Just below the inlet of a diffusion pump, this part hides the hot jet from the chamber and catches stray oil vapour. It also carries a cold cap and passes the cap's heat to a cooled rib. Positions are from the pump's axis.

- It must be fitted and removed through a 70 mm bore.
- The rib lies under one side, from x = 25.5 mm outwards and 42 mm wide. It has M4 threads at x = 29.5, y = ±6 mm, for screws with 7 mm heads.
- The cap, 49 mm across with a 14 mm centre hole, hangs from the underside. A 13.75 mm shank passes up through the middle to centre it.
- A spring pushes the shank up with 18 N.
- About 15 W flows to the rib, in high vacuum.
- One per pump, 400 a year.

The disc should cover as much of the inlet as can pass it. At 69 mm it has 0.5 mm a side in the bore.

It is laser cut from 3 mm 3003 aluminium, which conducts well and welds readily to the cap and the shank. A flat blank needs no tooling.

The spring bends the disc most across its two screw holes. There, 18 × 29.5 = 531 N·mm acts on a section about 27 mm wide, which gives 531 / (27 × 3² / 6) = 13 MPa. The disc pries on its outer edge, so the two screws together carry 18 × 34.5 / 5 = 124 N, which is little for M4.

The 4.5 mm holes leave the screw heads wholly on the disc: they reach radius 33.6 mm of 34.5. The 14 mm centre hole gives the shank 0.125 mm a side.

The model, in FreeCAD:

```python
"""Baffle disc. Lies under the inlet, and leads the cold cap's heat to the rib."""

import FreeCAD as App
import Part
from FreeCAD import Vector

INLET_BORE = 70
LIFT_OUT_D = INLET_BORE - 1
COLD_SCREWS = [(29.5, -6), (29.5, 6)]
COLD_DISC_D = LIFT_OUT_D
COLD_DISC_T = 3
COLD_HOLE = 14
CLEAR = {3: 3.4, 4: 4.5, 6: 6.6}  # clearance holes

disc = Part.makeCylinder(COLD_DISC_D / 2, COLD_DISC_T)
holes = [Part.makeCylinder(COLD_HOLE / 2, COLD_DISC_T + 2, Vector(0, 0, -1))]
for x, y in COLD_SCREWS:
    holes.append(Part.makeCylinder(CLEAR[4] / 2, COLD_DISC_T + 2, Vector(x, y, -1)))

result = disc.cut(holes)
Part.show(result)
```
